A gantry tows the moving end of a cable chain along its travel, and this bracket links the two. Its datum is the inner edge and underside of the gantry's 20 mm foot plate. Two M4 screws come down through the plate, 22 and 42 mm in from the edge. The chain's end bracket seats from below on a face 21 mm under the plate; its two M4 screws sit 7 and 51 mm outside the edge, and 10 mm further forward than the plate's pair.

A bellows frame passes 54 mm in from the edge, so stay short of that. A gearbox plate, 8 mm thick, lies against the foot plate's underside, with its rear edge 19 mm forward of the two plate screws. The chain hangs on it with about 15 N, and hard braking adds up to 70 N along the travel. Fibre dust, no wet. One per machine, 200 a year.

Two parallel seats 21 mm apart in height suggest a Z-shaped strip with two bends. Galvanised 2 mm sheet needs no coating afterwards, which suits a hidden bracket.

The upper wing lies against the plate and ends 52 mm in, 2 mm short of the bellows frame. The lower wing is 75 mm long and reaches past both chain screws. All four holes are 5.4 mm, for self-clinching M4 nuts, because nobody can hold a loose nut there.

The strip is 26 mm wide, enough for both screw rows with their 10 mm offset, and runs from 17.5 mm in front of the plate's screws to 8.5 mm behind them. If it lay 1.5 mm further back, the chain's holes would be 5.9 mm from its front edge, and an M4 clinch nut needs about 7 mm, or the edge bulges and the nut holds poorly. Its place leaves 7.4 mm in front of the chain's holes, 8.5 mm behind the plate's, and a gap of 1.5 mm to the gearbox plate. The chain's weight acts 51 mm from the nearer plate screw, where the hole leaves 20.6 mm of width: 15 x 51 / (20.6 x 2² / 6) = 56 MPa. The braking push runs along the strip's stiff width, but it also twists the web, so that needs a test with the loaded chain.

The model, in CadQuery:

```python
"""Chain driver.

x runs from the middle of the gantry's guide rail toward the machine's outside, y rearward from the gantry's front, and z up from the foot plate's underside.
The plate's inner edge is at x = -107 beside this bracket, and at FOOT_IN only further forward.
"""

import cadquery as cq

CLINCH = 5.4  # for a self-clinching nut M4
SHEET = 2
BEAM_UNDER, BEAM_TOP = 638, 788
BED_T = 9.8
GROUT_T = 2.2
RAIL_Z = BEAM_TOP + GROUT_T + BED_T
GUIDE_20 = dict(w=20, h=17.5, pitch=60, screw=5, sink=8.5, top=30, gap=4.6, wide=44, long=77.5, holes=(36, 32), deep=6)
SPACER_T = 14
GANTRY_Y = -975
RAIL_X = 1025
FOOT_Z = RAIL_Z + GUIDE_20["top"] + SPACER_T
FOOT_IN = -95
DRIVER_SCREWS = (-85, -65)
DRIVER_Y = 378
LINK = 50
LINK_SEAT = 15.5
LINK_FIX = 28
LINK_SCREWS = (-22, 22)
X_CHAIN = dict(name="X", lower=22, bend=(38, 38, 38, 38, 24, 4), links=33)
X_CHAIN_AT = (889, 102)


def chain_angles(chain, rolled=0):
    """The angle at each hinge, after so many links have left the lower run."""
    angles = [0] * (chain["lower"] - rolled) + list(chain["bend"])
    return angles + [0] * (chain["links"] - len(angles))


def chain_pins(chain):
    """Each pin's place, from the fixed end to the moving one."""
    pins = [cq.Location()]
    for angle in chain_angles(chain):
        pins[-1] = pins[-1] * cq.Location((0, 0, 0), (0, 1, 0), -angle)
        pins.append(pins[-1] * cq.Location((LINK, 0, 0)))
    return pins


X_START = cq.Location((*X_CHAIN_AT, BEAM_UNDER + SHEET + LINK_SEAT), (0, 0, 1), -90)
X_PINS = [X_START * pin for pin in chain_pins(X_CHAIN)]
X_TOW = cq.Vector(*X_PINS[-1].toTuple()[0]) + cq.Vector(-RAIL_X, LINK_FIX - GANTRY_Y, LINK_SEAT - FOOT_Z)  # the moving end's seat on the right foot

web = FOOT_IN - SHEET
front, rear = DRIVER_Y - 17.5, DRIVER_Y + 8.5
tip = DRIVER_SCREWS[1] + 10  # a clinch nut M4 needs 7 from its middle to an edge

driver = (
    cq.Workplane("XZ", origin=(0, rear, 0))
    .polyline([
        (X_TOW.x - 34, X_TOW.z),
        (web + SHEET, X_TOW.z),
        (web + SHEET, -SHEET),
        (tip, -SHEET),
        (tip, 0),
        (web, 0),
        (web, X_TOW.z + SHEET),
        (X_TOW.x - 34, X_TOW.z + SHEET),
    ])
    .close()
    .extrude(rear - front)
)

# the bends, inside and outside
for x, z, radius in [
    (web, X_TOW.z + SHEET, SHEET),
    (web + SHEET, X_TOW.z, 2 * SHEET),
    (web + SHEET, -SHEET, SHEET),
    (web, 0, 2 * SHEET),
]:
    corner = cq.selectors.NearestToPointSelector((x, (front + rear) / 2, z))
    driver = driver.edges(corner).fillet(radius)

driver = (
    driver.copyWorkplane(cq.Workplane("XY"))
    .pushPoints([(x, DRIVER_Y) for x in DRIVER_SCREWS] + [(X_TOW.x + x, X_TOW.y) for x in LINK_SCREWS])
    .hole(CLINCH)
)

result = driver
```
